Each peristaltic pump needs a plate that joins its motor, its head and the box, so that the pump goes in and out as one unit from the front. 200 a year.

Datum: the motor's axis, x right, y up.

- Box front: 1.2 sheet on a 6 mm bulkhead, with a cut-out 74 wide and 62 high. M4 threads in the bulkhead on an 81 square.
- Motor, behind the plate: NEMA 23, 57 square, pilot 38.1, M4 threads on a 47.14 square, 0.7 kg.
- Pump head, in front: 76 wide, with M3 threads at (±32.5, −15) that are screwed from behind. Its rollers run on ball bearings, but its rotor sits on the motor's shaft, and the rotor's 16 mm hub turns in a 16.2 mm bore of the head.
- The neighbouring pumps' axes are 98.5 to the side and 118 up or down.

Motor torque is up to 1.2 N m. Agar drips on the plate, and it's wiped with disinfectant.

Three hole patterns share one flat plate, so I laser-cut it from 3 mm stainless 304 and tumble it. It needs no coat that drips and wiping could wear off.

At 91 mm square it overlaps the cut-out by 8.5 mm at the sides and 14.5 mm above and below. Four M4 screws on the 81 mm square clamp the thin box front between plate and bulkhead. They take the motor's torque easily: 1.2 N m at 57 mm radius is about 5 N a screw. The next plate is 98.5 mm away sideways, so 7.5 mm remain between their edges.

The centre hole is 38.4 mm, 0.3 mm over the motor's pilot. That lets the motor sit 0.15 mm off centre, and the hub has only 0.1 mm of room all round in the head. Laser accuracy is still enough here, since the head can follow: its M3 screws have 0.2 mm of play all round in their 3.4 mm holes, and are tightened only once the rotor turns freely on the motor's shaft. The head's screws sit beside the motor, 32.5 mm out, where their heads clear both its body and the cut-out. Motor and head can thus be joined on the bench before the unit goes in.

The model, in CadQuery:

```python
"""Pump plate."""

import cadquery as cq

CLEAR = {2: 2.4, 3: 3.4, 4: 4.5, 5: 5.5, 6: 6.6, 8: 9.0}
MOTOR_HOLES = 47.14
MOTOR_PILOT = 38.1
PUMP_PLATE = 91
PUMP_PLATE_T = 3
PUMP_HOLES = 81
HEAD_SCREW_X = 32.5

HEAD_SCREWS = [(s * HEAD_SCREW_X, -15) for s in (-1, 1)]

result = (
    cq.Workplane("XY")
    .workplane(offset=-PUMP_PLATE_T)
    .box(PUMP_PLATE, PUMP_PLATE, PUMP_PLATE_T, centered=(True, True, False))
    .edges("|Z")
    .fillet(4)
    .faces(">Z")
    .workplane(origin=(0, 0, 0))
    .hole(MOTOR_PILOT + 0.3)
    .rarray(PUMP_HOLES, PUMP_HOLES, 2, 2)
    .hole(CLEAR[4])
    .rarray(MOTOR_HOLES, MOTOR_HOLES, 2, 2)
    .hole(CLEAR[4])
    .pushPoints(HEAD_SCREWS)
    .hole(CLEAR[3])
)
```
